Wall around the door opening of a welded, light-tight lab cabinet; 300 a year. It leans back 7°. Datum: its front face, the centreline, and a zero for heights, which run up the lean; it lies 4.05 below the point where the front face meets the cabinet's underside (mm).

- Side walls: 505 apart.
- Header: starts 443 up. Its underside, 33 forward, must be closed; front corners R25.
- Door seal: sits outside a 446 × 369 window centred 236.5 up.
- A unit 436 wide must pass through.
- Hinges: M3, 241.5 left, at 18, 35, 52, 328, 345, 362.
- On a face 220 right, square to the front: catch, M3, 9.4 back at 270.5 and 309.5; switch, M4, 11.5 and 31.5 back at 358.
- Door stop: M6 pin hanging 14 left, 22 back, seat 406.5 up. It is pulled 3 below its seat with 464 N, 253 N of that forwards.
- A block 110 high × 8 wide fills the right edge, centred 299 up.
- Earth stud: M4, 190 left, 430 up.

One sheet can carry all these neighbours if its edges are folded. It is 1.5 mm DC01, laser cut and bent, which welds to the cabinet.

The opening is 440 × 363 mm. That leaves 2 mm a side for the 436 mm unit and keeps the edge 3 mm inside the seal's window.

- **Top:** folded forward to close the header's underside, with its corners rounded to match.
- **Right jamb:** a flange 160 high and 40 deep takes catch and switch. Relief slots free it from the sheet.
- **Under the lintel:** a tab 240 long and 35 deep takes the stop pin. The forward pull acts 14.5 mm below the lintel: 253 × 14.5/(240 × 1.5²/6) = 41 MPa there if the tab's whole length shares it. The strip above the lintel hangs from the top fold, where the lever is 39.5 mm: 253 × 39.5/(240 × 1.5²/6) = 111 MPa on the same terms. But the pull slants: √(464² − 253²) = 389 N of it goes left, so it crosses the wall 22 × 389/253 = 34 mm left of the pin. That is 14 + 34 + 30 = 78 mm left of the tab's middle, and the left end gets 1 + 6 × 78/240 = 2.95 times the mean, or 327 MPa. DC01 yields somewhere from 140 to 280 MPa, so as drawn the strip can stay bent. The sheet must change to HC340LA, also 1.5 mm, which yields from 340 MPa and still folds, welds and takes clinch nuts. That margin is thin, so the first cabinet's open door must take this pull before more are made. The length is there to spread that load.

Holes of 4.2 and 5.4 mm take self-clinching M3 and M4 nuts, since 1.5 mm is too thin to tap well. The right edge is notched for the block.

CAD program (build123d, mm):

```python
"""Front frame. Its top flange closes the underside of the header; the jamb carries catch and interlock, the tab under the lintel the stay.

Its front face is at x = 33. x runs backwards, y to the left, and z up the lean from the zero for heights.
"""

import math
from build123d import *

WIDTH = 508
DEPTH = 381
FOOT_H = 10
LEAN = 7
REAR, CORNER_R, HEADER_Z = 201, 25, 443
T = 1.5
THIN = 1
THICK = 2
RECESS_Z = 299
CUP_L, CUP_W, CUP_T = 110, 20, 8
BULKHEAD_X = 154
OPENING_W, SILL_Z, LINTEL_Z, JAMB_Z, JAMB_L, JAMB_W = 440, 55, 418, 330, 160, 40
DOOR_T = 26
KNUCKLE = 7
HINGE_Z = (60, 370)
LEAF_HOLE_Y = 12.5
LEAF_HOLES = (8, 25, 42)
SWITCH_Z = 325
SWITCH_W = 31
CATCH_Z = 290
STRIKE = (48, 12, 10)
STAY_Z = 405
STAY_ENDS = ((40, 114), (55, 14))
SHOULDER_L = 2.5
TAB_Y = -30
TAB_L = 240
TAB_W = 35
FRICTION_T = 2
TRAY_Z = 76
CASE_H = 130
M6_CLEAR = 6.2
CLINCH_M3 = 4.2
CLINCH_M4 = 5.4
HALF = WIDTH / 2
INSIDE = WIDTH / 2 - T
SLOPE, COS = math.tan(math.radians(LEAN)), math.cos(math.radians(LEAN))
FRAME_X = DOOR_T + KNUCKLE
JAMB_Y = -OPENING_W / 2
FRONT_X = REAR - DEPTH - FRAME_X / COS
TAB_Z = STAY_Z - SHOULDER_L + THICK + FRICTION_T
CASE_Z = TRAY_Z + T + FOOT_H
LID_Z = CASE_Z + CASE_H + THIN
X, Y, Z = Vector(1, 0, 0), Vector(0, 1, 0), Vector(0, 0, 1)


def place(origin, way, along=None):
    return Location(Plane(origin, x_dir=along, z_dir=way))


def moved(places, rise=0, frame=Location(), flip=False):
    """The same places in another frame, raised along their own axes and perhaps turned over."""
    return [frame * p * Pos(0, 0, rise) * Rot(180 * flip, 0, 0) for p in places]


def grid(xs, ys, z=0, way=Z):
    return [place((x, y, z), way, X) for x in xs for y in ys]


def both(size):
    return -size / 2, size / 2


FRONT = Pos(FRONT_X, 0, FOOT_H) * Rot(0, LEAN, 0)
CUP = place((FRAME_X, -INSIDE, RECESS_Z), -Y, -Z)
STAY_PINS = [Pos(x, y, z) for (x, y), z in zip(STAY_ENDS, (STAY_Z, TAB_Z))]  # on the door, on the frame
CATCH = place((DOOR_T + STRIKE[2], JAMB_Y, CATCH_Z), Y, Z)
SWITCH = place((FRAME_X + 4 * T + SWITCH_W / 2, JAMB_Y, SWITCH_Z), Y, X)
CASE = Pos(0, 0, CASE_Z)
LID = Pos(0, 0, LID_Z)
EARTHS = {  # a stud for each end of each earth lead; host: its frame, its thickness, places
    "Bulkhead": (Location(), T, [place((BULKHEAD_X + T, y, 160), X, -Z) for y in (-190, -165, -140, -115)]),
    "Rear cover": (Location(), T, [place((REAR, -100, 130), -X, -Z)]),
    "UV case": (CASE, T, [place((108, y, T), Z, Y) for y in (-70, 90)]),
    "Top frame": (LID, THIN, [place((113, 155, -THIN), -Z, -X)]),
    "Front frame": (FRONT, T, [place((FRAME_X + T, 190, LINTEL_Z + 12), X, -Z)]),
    "Door liner": (FRONT, THICK, [place((DOOR_T, 170, 385), X, -Z)]),
}
FRAME_SCREWS = [place((FRAME_X, HALF - LEAF_HOLE_Y, z - dz), -X) for z in HINGE_Z for dz in LEAF_HOLES]
CATCH_HOLES = grid(both(39), [6.4])
SWITCH_HOLES = grid(both(20), [-33])
JAMB_SCREWS, SWITCH_SCREWS = moved(CATCH_HOLES, frame=CATCH), moved(SWITCH_HOLES, frame=SWITCH)


def bent(plane, points, t, length):
    """Sheet whose middle follows the points, with an inside radius of its thickness."""
    with BuildPart() as sheet:
        with BuildSketch(plane):
            with BuildLine():
                FilletPolyline(*points, radius=1.5 * t)
            trace(line_width=t)
        extrude(amount=length / 2, both=True)
    return sheet.part


def drills(places, d, reach=4):
    return [p * Solid.make_cylinder(d / 2, 2 * reach, Plane.XY.offset(-reach)) for p in places]


def stud_holes(host):
    return drills(EARTHS[host][2], 4)


def nose(back, inset):
    """Plan of the rounded front, from its face to x = back."""
    with BuildSketch() as plan:
        with Locations((inset, 0)):
            Rectangle(back - inset, WIDTH - 2 * inset, align=(Align.MIN, Align.CENTER))
        fillet(plan.vertices().group_by(Axis.X)[0], CORNER_R - inset)
    return plan.sketch


def cup_block():
    with BuildPart() as block:
        Box(CUP_L, CUP_W, CUP_T, align=(Align.CENTER, Align.MIN, Align.MAX))
    return block.part


mid = FRAME_X + T / 2
with BuildPart() as frame:
    add(bent(Plane.XZ, [(mid, (FRAME_X + T) * SLOPE), (mid, HEADER_Z + T / 2), (CORNER_R + 1, HEADER_Z + T / 2)], T, 2 * INSIDE))
    with BuildSketch(Plane.XY.offset(HEADER_Z)):
        add(nose(CORNER_R + 1, T))
    extrude(amount=T)
    with BuildSketch(Plane.YZ.offset(FRAME_X)):
        with Locations((0, (SILL_Z + LINTEL_Z) / 2)):
            RectangleRounded(OPENING_W, LINTEL_Z - SILL_Z, 3)
        with Locations((JAMB_Y, JAMB_Z)):
            Rectangle(6 * T, JAMB_L + 2 * T)  # bend relief
    extrude(amount=T, mode=Mode.SUBTRACT)
    add(bent(Plane.XY.offset(JAMB_Z), [(mid, JAMB_Y - 4 * T), (mid, JAMB_Y - T / 2), (FRAME_X + JAMB_W, JAMB_Y - T / 2)], T, JAMB_L))
    add(bent(Plane.XZ.offset(-TAB_Y), [(mid, LINTEL_Z + 1), (mid, TAB_Z + T / 2), (FRAME_X + TAB_W, TAB_Z + T / 2)], T, TAB_L))
    add([CUP * cup_block(), *drills(FRAME_SCREWS + JAMB_SCREWS, CLINCH_M3), *drills(SWITCH_SCREWS, CLINCH_M4), *drills(STAY_PINS[1:], M6_CLEAR), *stud_holes("Front frame")], mode=Mode.SUBTRACT)

result = frame.part
```
